This is the right half of a toy's lift gearcase; the left half meets it at x = -3. Sizes in mm: x from the toy's middle, y back, z up from the floor.

1. Shafts lie along x, at (y, z):
   - fixed, 2 mm: (55.5, 38.6) from x = -15, gear 19.2 across; (69.7, 36.0) from x = -13, gear 22.4 across
   - turning, 3 mm: (64.3, 51.3), to x = -17.5
   - turning, 4 mm: (70.5, 74.5), right through, with up to 78 N from its gear, whose hub starts at x = 5 and turns in the left half's wall at x = 15.8 to 17.5
2. It holds half of a motor 24.2 wide, 18.3 high and 27 long. The motor's axis lies along y at x = -3, z = 51.1, with its front at y = 46. Its leads leave through the right side.
3. Base bosses: x = -21.8, at (31, 36) and (62.5, 22), screwed from above.
4. Arms on the 4 mm shaft swing past at x = -18.
5. Below is a roof at z = 27.4 as far as y = 46, then at 20.2 as far as y = 58.5.
6. Greased, indoors; 100,000 a year.

The seam lies on the motor's axis, so the motor drops sideways between ribs below, in front and behind. The half is a tray 14.5 mm deep, moulded in ABS with walls of 1.6 to 1.7 mm, and pulls straight off its core.

The fixed shafts sit in blind holes of 2.02 mm; the 3 mm shaft runs in 3.15 mm. The 4 mm shaft carries the most, so its hub is 22 mm long and reaches past the seam to x = 4.8. Draft widens its bore inward, so it bears near the outer face. The left half's wall takes most of the gear's load; even the whole of it here, over 5 mm, would be 78/(4 × 5) = 3.9 MPa.

The underside steps from z = 27.6 down to 20.5 behind the higher roof, which makes room for the gears. The outer face stops at x = -17.5, 0.5 mm short of the swinging arms. Two ears reach out to the base's bosses. Four screw bosses and two 2 mm pegs join the halves, and a 5 x 6.6 mm window passes the leads.

The model, in CadQuery:

```python
"""Lift case."""

import math
import cadquery as cq

RIB_DRAFT = 0.6
CLEAR = 2.8
BOSS = 5.4
AXLE = 3
SHAFT = 2
LIFT_SHAFT = 4
PEG, PEG_L, PEG_POST = 2, 2.4, 4.2  # moulded pegs that locate the halves of a shell or case
PLAY = 0.15
LIFT = (70.5, 74.5)
MOTOR_260 = dict(d=24.2, flats=18.3, length=27, boss=8, out=12)
LIFT_M, SECTOR_M, LIFT_PINION, WORM_WHEEL, IDLER, CLUTCH, SECTOR = 0.6, 0.8, 12, 30, 36, 42, 48
WORM_D = 7
LIFT_MOTOR_Y = 46
SECTOR_LEAN, SPLIT_X, CASE_X = 15, -3, 17.5
WHEEL_AT, LEAD_HOLE, PLUG_WAY = (55.5, 38.6), (18, 48.9), (5, 6.6)
WORM_Z = WHEEL_AT[1] + (LIFT_M * WORM_WHEEL + WORM_D) / 2
LIFT_CASE = [(13.6, 27.6, 2), (48, 27.6), (54, 20.5, 2), (84.3, 20.5, 3), (85.5, 54), (93, 64), (93.5, 74, 2), (74, 82), (60, 85, 3), (49.5, 85, 3), (46.5, 62.1), (13.6, 62.1, 2)]
CASE_SCREWS, CASE_EARS = [(19.5, 34), (40.3, 31.8), (81.2, 23.7), (81.3, 50.5)], [(31, 36), (62.5, 22)]
CASE_PEGS = [(30, 31), (63, 81.5)]
EAR_X, CLUTCH_X, SPRING_L = 21.8, (2.1, 6), 12


def rect(u0, u1, v0, v1, r=0):
    return [(u0, v0, r), (u1, v0, r), (u1, v1, r), (u0, v1, r)]


def polar(centre, r, angle):
    return (centre[0] + r * math.cos(math.radians(angle)), centre[1] + r * math.sin(math.radians(angle)))


def corners(points):
    """Each corner with the directions in and out, its turn, and its radius."""
    flat = [complex(*p[:2]) for p in points]
    for k, p in enumerate(flat):
        a, b = p - flat[k - 1], flat[(k + 1) % len(flat)] - p
        yield p, a / abs(a), b / abs(b), math.atan2((b / a).imag, (b / a).real), (*points[k], 0)[2]


def inset(points, d):
    """The outline moved inward by d."""
    sense = math.copysign(1, sum(c[3] for c in corners(points)))
    moved = [(p + sense * d * 1j * (a + b) / (1 + math.cos(turn)), r and max(r - d * math.copysign(1, turn * sense), 0.3)) for p, a, b, turn, r in corners(points)]
    return [(p.real, p.imag, r) for p, r in moved]


def outline(points, h):
    wire = cq.Workplane("YZ", origin=(h, 0, 0))
    for k, (p, a, b, turn, r) in enumerate(corners(points)):
        t = r * math.tan(abs(turn) / 2)
        start, end = p - a * t, p + b * t
        wire = wire.lineTo(start.real, start.imag) if k else wire.moveTo(start.real, start.imag)
        if r:
            middle = p + (b - a) / abs(b - a) * r * (1 / math.cos(turn / 2) - 1)
            wire = wire.threePointArc((middle.real, middle.imag), (end.real, end.imag))
    return wire.close().val()


def slab(points, h0, h1, draft=RIB_DRAFT, less=0.0):
    """The outline at h0, drawn to h1 with draft."""
    more = less + abs(h1 - h0) * math.tan(math.radians(draft))
    return cq.Solid.makeLoft([outline(inset(points, less), h0), outline(inset(points, more), h1)], True)


def post(at, d, h0, h1, draft=RIB_DRAFT):
    """A boss or hole, d across at h0; negative draft widens it toward h1."""
    far = d / 2 - abs(h1 - h0) * math.tan(math.radians(draft))
    return cq.Solid.makeCone(d / 2, far, abs(h1 - h0), cq.Vector(h0, *at), cq.Vector(h1 - h0, 0, 0))


def bore(at, d, h0, h1):
    return cq.Solid.makeCylinder(d / 2, h1 - h0, cq.Vector(h0, *at), cq.Vector(1, 0, 0))


def lead_in(at, d, mouth, way):
    """The chamfer of a bore that runs that way from its mouth."""
    return post(at, d + 0.8, mouth, mouth + way * 0.5, 45)


def meeting(a, ra, b, rb):
    """The point at ra from a and rb from b, on the right of a to b."""
    d = math.dist(a, b)
    return polar(a, ra, math.degrees(math.atan2(b[1] - a[1], b[0] - a[0]) - math.acos((ra * ra + d * d - rb * rb) / (2 * ra * d))))


CLUTCH_AT = polar(LIFT, SECTOR_M * (SECTOR + LIFT_PINION) / 2, -90 - SECTOR_LEAN)
IDLER_AT = meeting(WHEEL_AT, LIFT_M * (LIFT_PINION + IDLER) / 2, CLUTCH_AT, LIFT_M * (LIFT_PINION + CLUTCH) / 2)

side = -1

face, wall, (wide, high) = side * CASE_X, side * (CASE_X - 1.7), PLUG_WAY
root = wall + side * 0.5
motor_rear, low = LIFT_MOTOR_Y - MOTOR_260["length"] - 0.1, WORM_Z - MOTOR_260["flats"] / 2 - 0.1
hubs = [(WHEEL_AT, 4.6, -9.7), (IDLER_AT, 4.6, -9.2), (CLUTCH_AT, 6.4, CLUTCH_X[0] - SPRING_L - 1.2), (LIFT, 7.6, 4.8)]

half = cq.Workplane(obj=slab(LIFT_CASE, SPLIT_X, face))
for y, z in CASE_EARS:
    half = half.union(slab(rect(y - 3.6, y + 3.6, z, z + 2), face - side * 0.5, side * (EAR_X + 3.4), 0.55))
half = half.cut(slab(LIFT_CASE, SPLIT_X, wall, RIB_DRAFT, 1.6))

# the motor's cradle
for size in [
    (LIFT_MOTOR_Y, LIFT_MOTOR_Y + 1.7, low - 1, 61.4),
    (14.4, LIFT_MOTOR_Y - 3, low - 1.6, low),
    (14.4, motor_rear, 43.4, 45.1),
    (14.4, motor_rear, 56.8, 58.5),
]:
    half = half.union(slab(rect(*size), root, SPLIT_X))

for p, d, end in hubs:
    half = half.union(post(p, d, end, root, -RIB_DRAFT if d > 5 else -0.55))
for p in CASE_SCREWS:
    half = half.union(post(p, BOSS, SPLIT_X, root, -RIB_DRAFT))
for p in CASE_PEGS:
    tip = SPLIT_X + PEG_L
    half = (
        half.union(post(p, PEG_POST, SPLIT_X, root, -RIB_DRAFT))
        .union(bore(p, PEG, SPLIT_X - 0.5, tip - 0.6))
        .union(post(p, PEG, tip - 0.6, tip, 30))
    )

for p in CASE_SCREWS:
    half = half.cut(post(p, CLEAR, SPLIT_X, face, -0.55))
half = (
    half.cut(bore(WHEEL_AT, SHAFT + 0.02, -15.1, 5.1))
    .cut(bore(IDLER_AT, SHAFT + 0.02, -13.1, 11.1))
    .cut(bore(CLUTCH_AT, AXLE + PLAY, -20, 20))
)
for p, d, end in hubs:
    half = half.cut(lead_in(p, SHAFT if d < 5 else AXLE if d < 7 else LIFT_SHAFT, end, side))
half = half.cut(post(LIFT, LIFT_SHAFT + PLAY, face, 5, -0.55))

motor_boss = (
    cq.Workplane("XZ", origin=(SPLIT_X, LIFT_MOTOR_Y - 1, WORM_Z))
    .circle((MOTOR_260["boss"] + PLAY) / 2)
    .extrude(-4)
)
lead_hole = (
    cq.Workplane("XY")
    .box(2.7, wide, high)
    .edges("|X")
    .fillet(1)
    .translate((-CASE_X + 0.35, *LEAD_HOLE))
)
half = (
    half.cut(motor_boss)
    .cut(lead_hole)
    .cut(bore(WHEEL_AT, LIFT_M * (WORM_WHEEL + 3), SPLIT_X - 1.7, SPLIT_X + 1.7))
)

ear_slot = cq.Workplane("XY").box(30 - EAR_X + CLEAR, CLEAR, 4).edges("|Z").fillet(CLEAR / 2 - 0.02)
for y, z in CASE_EARS:
    half = half.cut(ear_slot.translate((side * (EAR_X + 30) / 2, y, z + 1)))

result = half
```
